- Closes each end of a carrier that slides along a beam at up to 250 mm/s, and backs the felt that wipes a steel band.
- Datum: the carrier's end face; y measured from the beam's middle, z from the band's centre line.
- Carrier's end: y 23 to 40, z ±14, its lower outer corner cut back from y 40 at z −8.5 to y 36.8 at z −14. A band tunnel, 10.5 mm wide, opens in it up to y 30.
- Felt: 3 mm deep behind the face, its back at y 24.2. Across the tunnel nothing else supports it.
- M2.5 threads at y 28, z ±9.5.
- Beam and band lie at y 22.5 and must not be touched.
- At the end of travel a block comes within 11.5 mm.
- Dust and chips; taken off to change felts. 2,000 a year.

The cap is a small cover with one working feature: a key that reaches 2.5 mm into the tunnel and lies on the felt's back. There it keeps the felt pressed on the band, where the carrier itself is open. At 10.2 mm wide it has 0.15 mm of play each side and also locates the cap.

Acetal is tough and stands grease, and 2,000 a year justify a simple mould, parted at the face that lies on the carrier.

The plate is 2 mm thick, enough to sink the M2.5 heads: the countersinks go 1.35 mm deep. Its inner edge at y 23 stays 0.5 mm off beam and band.

The outline follows the carrier's cut lower corner and repeats it at the top. That makes the cap symmetrical about z 0, so one moulding fits both ends. The outer edges are rounded by 0.6 mm.

The model, in CadQuery:

```python
"""Wiper cap. Lies on the carrier at z = 0; x is the distance from the middle of the body."""

import math
import cadquery as cq

CLEAR = {2: 2.2, 2.5: 2.9, 3: 3.4, 4: 4.5, 6: 6.4}  # ISO 273
SINK_D = 5.6  # head of ISO 10642 M2.5
BODY_W = 45
HALF = BODY_W / 2
BAND_WAY = 10.5
CARRIER_IN, CARRIER_OUT, CARRIER_H = 23, 40, 28
CHIN_Z, CHIN_ANGLE = 5.5, 30
CHIN_Y = CHIN_Z * math.tan(math.radians(CHIN_ANGLE))
WIPER_T, WIPER_R, WIPER_EDGE_R = 2, 3, 0.6
WIPER_SCREWS = [(28, -9.5), (28, 9.5)]
NOSE_L, NOSE_T, NOSE_PLAY = 2.5, 2, 0.15
FELT_T = 2
FELT_SQUEEZE = 0.3
FELT_Y = HALF + FELT_T - FELT_SQUEEZE

side = [(CARRIER_IN, -CARRIER_H / 2), (CARRIER_OUT - CHIN_Y, -CARRIER_H / 2), (CARRIER_OUT, CHIN_Z - CARRIER_H / 2)]
cap = (
    cq.Workplane("XY")
    .polyline(side + [(u, -v) for u, v in side[::-1]])
    .close()
    .extrude(WIPER_T)
    .edges("|Z and (not <X)")
    .fillet(WIPER_R)
    .edges("|Z and <X")
    .fillet(1)
    .faces(">Z")
    .edges()
    .fillet(WIPER_EDGE_R)
)

# A key locates it in the tunnel, and backs the felt that wipes the band and lays it down
nose = cq.Workplane("XY", origin=(FELT_Y + NOSE_T / 2, 0, -NOSE_L)).box(
    NOSE_T, BAND_WAY - 2 * NOSE_PLAY, NOSE_L, centered=(True, True, False)
)
cap = cap.union(nose)

cap = (
    cap.faces(">Z")
    .workplane(origin=(0, 0, WIPER_T))
    .pushPoints(WIPER_SCREWS)
    .cskHole(CLEAR[2.5], SINK_D, 90)
)

result = cap
```
